- Carries one finger of a three-jaw centring gripper; 1,200 a year.
- Datum: gripper axis and cover underside. Slot 14 × 11.4 mm before hard anodising, which narrows it by 0.025 mm; topped by the cover except for a central 8.2 mm gap.
- Outer end 30.7 mm from the axis when open, moving 3.9 mm inward. Two identical neighbours close with it at 120°.
- Drive: a wedge head 5.3 mm high, its top 0.2 mm down when open, with a T-slot sloping 35° from the axis, further out at its foot. T 6.5 mm wide, neck 3.3 mm. Square to the slope from the axis at the wedge's top: floor 2.1, lips 4.7 to 6.9 mm.
- Top: M4 screws 3.1 and 12.6 mm from the outer end; 2 mm dowels at 9.3 mm, ±2.2 mm.
- End: M4 at ±4.55 mm, 3.4 mm down; 3/32 inch dowels, 8.5 mm down.
- Load, if it meets the part alone: up to 445 N outward, 50.8 mm above, and the piston's full 512 N.

At worst the finger load makes 445 × 0.0508 = 23 N m, which the block passes to slot floor and cover. It therefore fills the slot: 13.94 × 11.36 mm, milled from 42CrMo4 bar, hardened to 44 HRC and ground on its sliding faces.

At 26 mm long, its inner end comes within 0.8 mm of the axis when closed. A nose of 120°, 2.1 mm wide at its tip, lets three jaws nest with about 0.36 mm between them.

The T-hook slopes at 35° like its slot. It is 5.9 mm wide on a 3.0 mm neck, with 0.05 mm of play on each working face. The narrow neck keeps the ears out of the slot's corners. Taking the full piston force alone, the hook sees 512 / (sin 35° + 0.1 cos 35°) = 780 N, about 62 MPa at the open end.

Lead-ins of 0.4 mm at the hook's foot help it into the wedge during assembly. The dowel holes are reamed.

CAD program (OpenSCAD, mm):

```openscad
// Jaw, from the top of its outer end, midway across: X points away from the gripper's axis, Z up. The cover's underside is at z = 0.04.

$fn = 96;

EPS = 0.01;
M4_PITCH = 0.7;
M4_DRILL = 3.3;
DRILL_POINT = 140;
EDGE = 0.3;
WEDGE_ANGLE = 35;
BODY_H = 34.1;
SLOT_W = 14;  // H7
SLOT_H = 11.4;
WEDGE_TOP = BODY_H - 0.2;
WEDGE_FLOOR = 2.1;
WEDGE_LIP = 4.7;
WEDGE_FLAT = 6.9;
TEE_W = 6.5;
TEE_NECK = 3.3;
JAW_END = 30.7;  // from the axis, open
JAW_PLAY = 0.04;
JAW_SIDE_PLAY = 0.06;
JAW_W = SLOT_W - JAW_SIDE_PLAY;
JAW_H = SLOT_H - JAW_PLAY;
JAW_L = 26;
JAW_NOSE_W = 2.1;  // the three noses, each of 120 deg, nest when the jaws are closed
JAW_TOP = BODY_H - JAW_PLAY;
HOOK_PLAY = 0.05;  // on each face, as are the next two
HOOK_SIDE_PLAY = 0.15;
HOOK_RELIEF = 0.3;
HOOK_W = TEE_W - 2 * HOOK_RELIEF;
HOOK_NECK = TEE_NECK - 2 * HOOK_SIDE_PLAY;  // the neck keeps the ears out of the T-slot's unground corners
HOOK_FACE = WEDGE_FLOOR + HOOK_PLAY;
HOOK_BACK = WEDGE_LIP - HOOK_PLAY;
HOOK_ROOT = WEDGE_FLAT + HOOK_RELIEF;
HOOK_LEAD = 0.4;  // all round the hook's foot, which enters the wedge first
HOOK_STEP_L = 2.3;  // blunts the upper ends of the hook's ears
HOOK_STEP_H = 1.5;
FINGER_SCREWS = [-3.1, -12.6];
FINGER_THREAD = 6.7;
RISER_DOWEL_X = -9.3;
DOWEL_Y = 2.2;
DOWEL_D = 2;
DOWEL_DEPTH = 3.2;
END_Y = 4.55;
END_SCREW_Z = -3.4;
END_THREAD = 6.5;
END_DOWEL_Z = -8.5;
END_DOWEL_D = 2.38;  // for 3/32 inch dowels
END_DOWEL_DEPTH = 4;
SLOPE_SIN = sin(WEDGE_ANGLE);
SLOPE_COS = cos(WEDGE_ANGLE);

function point_length(d) = d / 2 / tan(DRILL_POINT / 2);

// The tap drill runs 1.5 pitches, and a little, past the thread.
function core_depth(thread) = thread + 1.5 * M4_PITCH + 0.1;

// Diameter of the drill before a reamer.
function pilot(d) = round((d - 0.15) * 20) / 20;

// The x at which a slanted plane of the hook meets the jaw's underside.
function hook_foot(level) =
    (level + (WEDGE_TOP - JAW_TOP + JAW_H) * SLOPE_SIN) / SLOPE_COS - JAW_END;

// A hole down from z = 0: chamfered mouth, finished diameter, then the drill and its point.
module blind_hole(d, depth, drill, drill_depth, mouth) {
    rotate_extrude()
        polygon([
            [0, EPS], [mouth / 2, EPS], [mouth / 2, 0],
            [d / 2, (d - mouth) / 2], [d / 2, -depth],
            [drill / 2, -depth], [drill / 2, -drill_depth],
            [0, -drill_depth - point_length(drill)]
        ]);
}

module m4_hole(thread) {
    blind_hole(4, thread, M4_DRILL, core_depth(thread), 4 + EDGE);
}

module reamed_hole(d, depth, mouth) {
    blind_hole(d, depth, pilot(d), depth + 0.6, mouth);
}

module both_sides() {
    for (side = [0, 1]) mirror([0, side, 0]) children();
}

// Plan of the jaw.
module jaw_outline() {
    half = JAW_W / 2;
    nose = JAW_NOSE_W / 2;
    x = (half - nose) * tan(30) - JAW_L;
    polygon([[0, half], [0, -half], [x, -half], [-JAW_L, -nose], [-JAW_L, nose], [x, half]]);
}

// Cross-section of the jaw, its long edges chamfered.
module jaw_section() {
    translate([0, -JAW_H / 2])
        hull() {
            square([JAW_W, JAW_H - 2 * EDGE], center = true);
            square([JAW_W - 2 * EDGE, JAW_H], center = true);
        }
}

module blank() {
    intersection() {
        translate([0, 0, -JAW_H]) linear_extrude(JAW_H) jaw_outline();
        translate([-JAW_L, 0, 0]) rotate([90, 0, 90]) linear_extrude(JAW_L) jaw_section();
    }
}

// Space below a slanted plane, square to the wedge's slope, on both sides of a web of that width.
module slanted_cut(level, depth, width = 0) {
    translate([-JAW_END, 0, WEDGE_TOP - JAW_TOP])
        rotate([0, 90 - WEDGE_ANGLE, 0])
            translate([0, 0, level])
                both_sides()
                    translate([-JAW_L, width / 2, -depth])
                        cube([2 * JAW_L, JAW_W - width / 2, depth]);
}

// Chamfers the lower edges of a web of that width, from x0 to x1.
module foot_chamfer(width, x0, x1) {
    both_sides()
        translate([x0, 0, 0])
            rotate([90, 0, 90])
                linear_extrude(x1 - x0)
                    polygon([
                        [width / 2 + EPS, -JAW_H + HOOK_LEAD + EPS],
                        [width / 2 - HOOK_LEAD - EPS, -JAW_H - EPS],
                        [width / 2 + EPS, -JAW_H - EPS]
                    ]);
}

// Lead-ins at the hook's foot: the backs of its ears, its flanks, its face
module hook_lead_ins() {
    back = hook_foot(HOOK_BACK) - HOOK_LEAD;
    both_sides()
        translate([back, HOOK_NECK / 2, -JAW_H - EPS])
            cube([HOOK_LEAD + EPS, HOOK_W, 2 * HOOK_LEAD + EPS]);

    foot_chamfer(HOOK_W, -JAW_L, hook_foot(HOOK_BACK));
    intersection() {
        foot_chamfer(HOOK_NECK, back, 0);
        slanted_cut(HOOK_ROOT, JAW_H);
    }

    toe = hook_foot(HOOK_FACE) + HOOK_LEAD;
    rotate([90, 0, 0])
        linear_extrude(2 * HOOK_W, center = true)
            polygon([
                [toe + EPS, -JAW_H - EPS],
                [toe - JAW_H / 2, -JAW_H / 2],
                [toe - JAW_H / 2, -JAW_H - EPS]
            ]);
}

module jaw() {
    difference() {
        blank();

        // The slanted T-hook: its face, its flanks, its neck
        slanted_cut(HOOK_FACE, JAW_H);
        slanted_cut(HOOK_ROOT, JAW_H, HOOK_W);
        slanted_cut(HOOK_ROOT, HOOK_ROOT - HOOK_BACK, HOOK_NECK);

        translate([-JAW_L - EPS, -JAW_W / 2, -HOOK_STEP_H])
            cube([HOOK_STEP_L + EPS, JAW_W, HOOK_STEP_H + EPS]);

        hook_lead_ins();

        for (x = FINGER_SCREWS)
            translate([x, 0, 0]) m4_hole(FINGER_THREAD);

        for (y = [DOWEL_Y, -DOWEL_Y])
            translate([RISER_DOWEL_X, y, 0])
                reamed_hole(DOWEL_D, DOWEL_DEPTH, DOWEL_D + EDGE);

        // End face: two M4 and two dowel holes
        for (y = [END_Y, -END_Y]) {
            translate([0, y, END_SCREW_Z])
                rotate([0, 90, 0]) m4_hole(END_THREAD);
            translate([0, y, END_DOWEL_Z])
                rotate([0, 90, 0])
                    reamed_hole(END_DOWEL_D, END_DOWEL_DEPTH, END_DOWEL_D + 2 * EDGE);
        }
    }
}

jaw();
```
